A cable tray runs along the top of a moving steel girder and has to be held above it.

What it must do:
- Hold the tray's underside 50 mm above the girder's flat top.
- The girder is a steel hollow section. With y = 0 at its rear face and y running backward, its flat top ends at y = -16, where the corner radius begins.
- The tray is 102 mm wide, from y = -49 to y = 53, so half of it hangs out behind the girder.
- A pleated cover moves in front, up to y = -60.
- A motor lead 10 mm thick runs along the girder under the tray, its middle at y = 30 and 11 mm above the flat top. Every support must let it through.
- The tray comes in two lengths, and one support must carry both ends at the joint.
- Load: about 100 N each, from tray, cable chain and leads. The girder starts and stops all day.
- It is splashed, and must not hold water.
- 150 a year, five per machine.

Hollow section already comes 50 mm high, so the part is one saw cut: 60 mm of 100 x 50 x 3 in S235, welded to the girder below and to the tray above. A bent bracket would need cutting and folding for the same height.

The 100 mm side lies across the girder, from y = -53 to y = 47. That leaves 7 mm to the pleated cover and carries nearly the full width of the tray. About half of the stool stands out behind the girder, but the load is small. At the tray's middle, 100 N acts 18 mm past the end of the flat, which is 1.8 N m on the weld.

The 60 mm along the girder gives each tray length 30 mm of seat where the two meet. The tube's open ends point along the girder, so splashed water runs out. The motor lead passes through them, 3 mm above the tube's floor. It can sag onto the sawn edges, so these must be deburred inside before welding.

The part in build123d (millimetres):

```python
"""Tray stool, drawn about its own origin.

Here y runs along the tube, and so along the girder. x runs backward across the girder, with x = 0 at the brief's y = -3.
z = 0 is the tube's mid-height, 25 mm above the girder's top.
"""

from build123d import *

CUT = Mode.SUBTRACT
STOOL_H = 50


def at_y(y):
    """Sketch plane (x, z) at y; extrudes toward -y."""
    return Plane.XZ.offset(-y)


def hollow(plane, width, height, wall, middle=(0, 0)):
    """Cold-formed hollow section, EN 10219."""
    with BuildSketch(plane) as sketch:
        with Locations(middle):
            RectangleRounded(width, height, 2 * wall)
            RectangleRounded(width - 2 * wall, height - 2 * wall, wall, mode=CUT)
    return sketch.sketch


width = 2 * STOOL_H
height = STOOL_H
wall = 3
length = 60

with BuildPart() as tube:
    extrude(hollow(at_y(length), width, height, wall), length)

result = tube.part
```
